- Carries a contactor's 220 V coil, 4,800 turns of wire 0.136 mm over its enamel, and two screw terminals.
- Heights count from the core's yoke, distances from its centre leg's axis.
- Centre leg: 12 × 13 mm, at most 13.5. The armature's equal leg moves in the upper end. The outer legs begin at 16 mm, front and rear.
- Stays in the case press down at height 17.7, 8.9 mm to each side.
- Case windows, 14.5 mm aside: two, front left and rear right, are 9.25 mm wide and 16.2 to 25.3 high. The other two narrow to 9.6 mm at their ends, 30.8 mm out.
- Terminals in the latter: 1.6 mm strip, top at 21.9; M3 screw 27 mm out, in a 4.6 mm collar that reaches down to 18.9, the screw's end to 17.2; pad 6.9 mm square; tag 3.6 mm wide, ending 14.5 mm out.
- Return springs, 5.5 mm outside, 0.45 mm wire, stand at 17.7, 13 mm aside.
- Flame-retardant; 40 °C plus coil heat.
- 100,000 a year.

Coil former, insulation and terminal carrier are one moulding in glass-filled, flame-retardant PA6. Side slides shape the winding room, so the flanges thin outward by 0.5°.

The wire needs 4,800 × 0.136² = 89 mm². The room is 14.9 mm high, and a build of 7.2 mm gives 107 mm². The flanges stand 1.2 mm further out than the winding. They are 31.2 mm long, which passes between the outer legs with 0.4 mm at each end.

The opening tapers from 12.7 × 13.85 mm at the top, where the armature's leg moves, to 12.4 × 13.5 mm at the yoke.

Two short ears lie in the narrow windows with 0.25 mm of play. Two long ears carry the terminals. Each grips its tag over 5 mm, to take the screw's torque, and is hollow behind that for the soldered lead. A 1.2 mm slot in the flange lets the lead up past the layers.

Posts of 4.1 mm centre the springs. Turned by half a turn the part is the same, so it fits either way round.

The model, in CadQuery:

```python
"""Bobbin."""

import math
import cadquery as cq

DRAFT, WALL = 0.5, 2
PLAY, MOUTH_PLAY, SEAT, GRIP = 0.25, 0.35, 0.05, 0.08  # running fit, the same at a drafted pocket's mouth, seat, press fit
MIDDLE = 0
FOOT_Z = 11
CEILING_Z = 52.5
STRIP_T = 1.6
CORNER_R = 0.8
THREAD = 3
CORE_L = 44
CORE_T = 13
YOKE = 6
CENTRE_LEG = 12
CUSHION = (CORE_T, CORE_L - WALL, 2)
SQUEEZE = 0.6
STACK_PLAY = 0.5
CORE_Z, CARRIER_Z = FOOT_Z + CUSHION[2] - SQUEEZE, CEILING_Z - WALL
BOBBIN_Z = CORE_Z + YOKE
FLANGE_T = 1.4
FLANGE_W = 32.4
FLANGE_L = 31.2
TUBE_T = 1.2
LEAD_SLOT = 1.2
LEAD_D = 4.5
EAR_X, EAR_W, EAR_Z, SHORT_EAR_D, LONG_EAR_D = 14.5, 9, (34.7, 43.5), 20.3, 30.6
COIL_SCREW_D = 27
COIL_STRIP_Z = 40.3
COIL_PAD = 6.9
TAG_W = 3.6
TAG_SEAT = 5
BOX_D = 32.4
TUBE_W = CORE_T + PLAY + 2 * TUBE_T
TUBE_L = CENTRE_LEG + 2 * TUBE_T
EAR_WALL_D = COIL_SCREW_D - COIL_PAD / 2 - CORNER_R
TAG_SLOTS = (COIL_STRIP_Z - STRIP_T, COIL_STRIP_Z), (EAR_Z[0] + FLANGE_T, COIL_STRIP_Z - STRIP_T - FLANGE_T)  # seat and coring
RETURN_X = 13
RETURN_SPRING = (0.45, 5.5, 10, 20.6, CARRIER_Z - EAR_Z[0] - FLANGE_T)


def pair(x):
    return -x, x


def drafted_pad(origin, normal, width, height, length, angle):
    plane = cq.Plane(origin=origin, xDir=(1, 0, 0), normal=normal)
    return cq.Workplane(plane).rect(width, height).extrude(length, taper=angle)


def along_y(x, width, heights, depths, angle=DRAFT, zero=0):
    """A drafted pad or pocket at x, extruded from the first depth to the second."""
    return drafted_pad((x, -depths[0], sum(heights) / 2 - zero), (0, -1 if depths[1] > depths[0] else 1, 0),
                       width, heights[1] - heights[0], abs(depths[1] - depths[0]), angle)


def along_z(x, width, depths, heights, angle=DRAFT):
    """A drafted pad or pocket at x, extruded from the first height to the second."""
    return drafted_pad((x, -sum(depths) / 2, heights[0]), (0, 0, 1 if heights[1] > heights[0] else -1),
                       width, depths[1] - depths[0], abs(heights[1] - heights[0]), angle)


def along_x(width, corners):
    """Sketches a side profile of (depth, height) corners, and extrudes it both ways."""
    return cq.Workplane("YZ").polyline([(-d, z) for d, z in corners]).close().extrude(width / 2, both=True)


low, high = EAR_Z[0] - BOBBIN_Z, EAR_Z[1] - BOBBIN_Z
strip = (COIL_STRIP_Z - STRIP_T - BOBBIN_Z, COIL_STRIP_Z - BOBBIN_Z)
root, thinning = FLANGE_L / 2 - 2 * WALL, FLANGE_L / 2 * math.tan(math.radians(DRAFT))

half = (
    along_y(MIDDLE, TUBE_W, (FLANGE_T / 2, low + FLANGE_T / 2), (0, TUBE_L / 2))
    .faces("<Y").edges("|Z").fillet(CORNER_R)
    .union(along_x(FLANGE_W, [(0, 0), (FLANGE_L / 2, 0), (FLANGE_L / 2, FLANGE_T - thinning), (0, FLANGE_T)]))
    .union(along_x(FLANGE_W, [(0, low), (FLANGE_L / 2, low + thinning), (FLANGE_L / 2, low + FLANGE_T), (0, low + FLANGE_T)]))
)
# a short ear that lies in a window, and a long one that carries the terminal
for x, end, hollow_end in (-EAR_X, SHORT_EAR_D, SHORT_EAR_D - FLANGE_T), (EAR_X, LONG_EAR_D, EAR_WALL_D - TAG_SEAT):
    half = half.union(along_z(x, EAR_W, (root, end), (low + thinning, high)))
    half = half.cut(along_z(x, EAR_W - 2 * FLANGE_T, (root - 1, hollow_end), (high, low + FLANGE_T)))
half = half.cut(along_z(EAR_X, COIL_PAD + 4 * SEAT, (EAR_WALL_D - SEAT, BOX_D), (high, strip[0])))
# the tag's long seat takes the screw's torque, and a floor ties the ear's sides together
half = half.cut(along_z(EAR_X, EAR_W - 2 * FLANGE_T - PLAY, (root - 1, COIL_SCREW_D), (high, strip[1] + FLANGE_T)))
for heights in TAG_SLOTS:
    half = half.cut(along_y(EAR_X, TAG_W - GRIP, heights, (COIL_SCREW_D, EAR_WALL_D - TAG_SEAT - PLAY), 0, BOBBIN_Z))
half = half.cut(along_z(EAR_X, THREAD + WALL, (COIL_SCREW_D - THREAD, BOX_D), (high, low + FLANGE_T)))
half = half.cut(along_z(EAR_X, THREAD + 1, [COIL_SCREW_D + d for d in pair((THREAD + 1) / 2)], (high, low)))
# slot that takes a lead past the winding's layers
half = half.cut(along_z((TUBE_W + FLANGE_W) / 4, (FLANGE_W - TUBE_W) / 2, [LEAD_D + d for d in pair(LEAD_SLOT / 2)], (high, low), 0))
half = half.union(
    cq.Workplane("XY", origin=(RETURN_X, 0, low + FLANGE_T))
    .circle(RETURN_SPRING[1] / 2 - RETURN_SPRING[0] - PLAY)
    .extrude(WALL)
)

bobbin = half.union(half.rotate((0, 0, 0), (0, 0, 1), 180))
bobbin = bobbin.cut(along_z(MIDDLE, CORE_T + STACK_PLAY + MOUTH_PLAY, pair(CENTRE_LEG / 2 + MOUTH_PLAY), (low + FLANGE_T, 0)))

result = bobbin
```
